The gear tray of a robot's side brush needs its cover, which also carries the motor. Two go into each robot, so 200,000 a year.

Datum: the brush's axis, z from the floor, x toward the motor. The tray's rim is at z = 32.1. Inside, it is a pear of radius 17.4 round the axis and 16 round x = 37.5, with 1.6 mm walls. Its three screw lugs, 7 mm wide, lie at (24, 21.4), (24, -21.4) and (-24, 0), for 2.6 screws. The brush gear's upper journal, 5.85 mm, ends at z = 34.1. A 2 mm gear pin at x = 19.5 ends at 33.2, and its gear's top face is at 31.4.

The motor stands upright at x = 37.5: 32 mm across, boss 6.2, two M2 holes 17 apart along y, tags up to z = 56.6. A band of leads 9.1 mm wide runs along x over the axis, z = 55.4 to 62.5, and must be kept together. The robot's roof is at z = 69. Jam torque at the brush is 0.06 N m.

One PA6 moulding closes the tray, holds the motor at its gear distance and guides the leads. It is a flat plate 2 mm thick with the tray's outline and lugs, so the same three screws clamp both.

A lip 1.2 mm deep fits inside the tray's wall with 0.15 mm of play. It centres the lid, and makes a bent path for dust. The upper journal runs in a plain 6.1 mm hole. The gear pin's end sits in a 2.05 mm blind seat, on a post that ends 0.2 mm above the gear. Between them the lid and tray hold the pin at both ends.

The motor's boss enters a 6.35 mm hole, with two 2.2 mm holes for its screws.

For the leads a rib stands at x = 12, between the axis and the motor. It is 2 mm thick at the root and forked at the top: a slot 10 mm wide, from z = 55 to 66. It is moulded in the direction of opening, so it needs no slide.

The model, in CadQuery:

```python
"""Brush case lid."""

from math import acos, cos, radians, sin, tan
import cadquery as cq

THIN = 1.6
RIB = 1.2
DRAFT, DEEP_DRAFT = 1.0, 0.6
CLEAR = 2.9
PIN_SEAT = 2.05
PINION, FINE = 12, 0.5
BRUSH_TEETH = (60, 66)
MOTOR_HOLES = 17.0
MOTOR_BOSS = 6.2
IDLER_X = FINE * (PINION + BRUSH_TEETH[1]) / 2
BRUSH_MOTOR_X = IDLER_X + FINE * (PINION + BRUSH_TEETH[0]) / 2
BOX_TOP = 32.1
BOX_R = 19.0
BOX_END_R = 17.6
BOX_LID = 2.0
BOX_LUGS = [(24.0, 21.4), (24.0, -21.4), (-24.0, 0.0)]
IDLER_Z = 31.2
IDLER_PIN_Z = 19.2
IDLER_PIN_L = 14.0
XH = dict(pitch=2.5, mouth=7.6, mated=10.4, high=3.1, wire=1.6)  # JST XH, 3 A, on AWG 22
FORK_T, PRONG, FORK_TOP = 2.0, 2.6, 66.0  # the forks in which the leads lie
BOX_FORK_X = 12.0
BRUSH_LANE_Z = 56.0


def slope(height, draft=DRAFT):
    return height * tan(radians(draft))


def pear(r0, length, r1, z):
    """Two circles on the x axis and their tangents."""
    a = acos((r0 - r1) / length)
    x0, y0 = r0 * cos(a), r0 * sin(a)
    x1, y1 = length + r1 * cos(a), r1 * sin(a)
    return (
        cq.Workplane("XY", origin=(0, 0, z))
        .moveTo(x0, y0)
        .threePointArc((-r0, 0), (x0, -y0))
        .lineTo(x1, -y1)
        .threePointArc((length + r1, 0), (x1, y1))
        .close()
    )


def wire_fork(x, slot, z0, floor, top=FORK_TOP):
    """A rib across x with a slot from above, in which leads lie."""
    rib = (
        cq.Workplane("XY", origin=(x, 0, z0))
        .rect(FORK_T, slot + 2 * PRONG)
        .extrude(top - z0, taper=DEEP_DRAFT)
    )
    half = slot / 2
    foot = half - slope(top - floor)
    gap = (
        cq.Workplane("YZ", origin=(x, 0, 0))
        .polyline([(-foot, floor), (foot, floor), (half, top), (-half, top)])
        .close()
        .extrude(FORK_T, both=True)
    )
    return rib.cut(gap)


def case_lip(r0, length, r1, z0, z1):
    """The lip by which a lid laps into its case."""
    outer = pear(r0 - THIN - 0.15, length, r1 - THIN - 0.15, z0).extrude(z1 - z0)
    inner = pear(r0 - THIN - 1.1, length, r1 - THIN - 1.1, z0).extrude(z1 - z0)
    return outer.cut(inner)


def make_brush_case_lid():
    """It carries the motor, and a fork for the leads that run along x over the brush's axis."""
    top = BOX_TOP + BOX_LID
    lid = pear(BOX_R, BRUSH_MOTOR_X, BOX_END_R, BOX_TOP).extrude(BOX_LID, taper=DRAFT)
    for x, y in BOX_LUGS:
        middle = (x, y / 2, BOX_TOP) if y else (x / 2, 0, BOX_TOP)
        lug = (
            cq.Workplane("XY", origin=middle)
            .slot2D(abs(y or x) + 7, 7, 90 if y else 0)
            .extrude(BOX_LID, taper=DRAFT)
        )
        lid = lid.union(lug)
    lid = lid.union(case_lip(BOX_R, BRUSH_MOTOR_X, BOX_END_R, BOX_TOP - RIB, BOX_TOP))
    lid = lid.union(wire_fork(BOX_FORK_X, 4 * XH["pitch"], top, BRUSH_LANE_Z - 1))

    # The idler's post and pin seat
    tip = IDLER_Z + 0.4
    post = cq.Solid.makeCone(
        4.6 / 2, 4.6 / 2 + slope(BOX_TOP - tip), BOX_TOP - tip, cq.Vector(IDLER_X, 0, tip)
    )
    lid = lid.union(cq.Workplane(obj=post))
    lid = (
        lid.copyWorkplane(cq.Workplane("back", origin=(IDLER_X, 0, tip)))
        .pushPoints([(0, 0)])
        .cskHole(PIN_SEAT, PIN_SEAT + 0.6, 90, depth=IDLER_PIN_Z + IDLER_PIN_L - tip)
    )

    # The brush's shaft
    lid = (
        lid.copyWorkplane(cq.Workplane("back", origin=(0, 0, BOX_TOP)))
        .pushPoints([(0, 0)])
        .cskHole(6.1, 6.1 + 0.6, 90, depth=BOX_LID)
    )

    # Holes for the motor's boss and its two M2 screws, and for the lugs' screws
    boss = MOTOR_BOSS + 0.15
    return (
        lid.copyWorkplane(cq.Workplane("XY", origin=(0, 0, top)))
        .pushPoints([(BRUSH_MOTOR_X, 0)])
        .cskHole(boss, boss + 0.6, 90, depth=BOX_LID)
        .copyWorkplane(cq.Workplane("XY", origin=(0, 0, top)))
        .pushPoints([(BRUSH_MOTOR_X, -MOTOR_HOLES / 2), (BRUSH_MOTOR_X, MOTOR_HOLES / 2)])
        .hole(2.2, BOX_LID)
        .copyWorkplane(cq.Workplane("XY", origin=(0, 0, top)))
        .pushPoints(BOX_LUGS)
        .hole(CLEAR, BOX_LID)
    )


result = make_brush_case_lid()
```
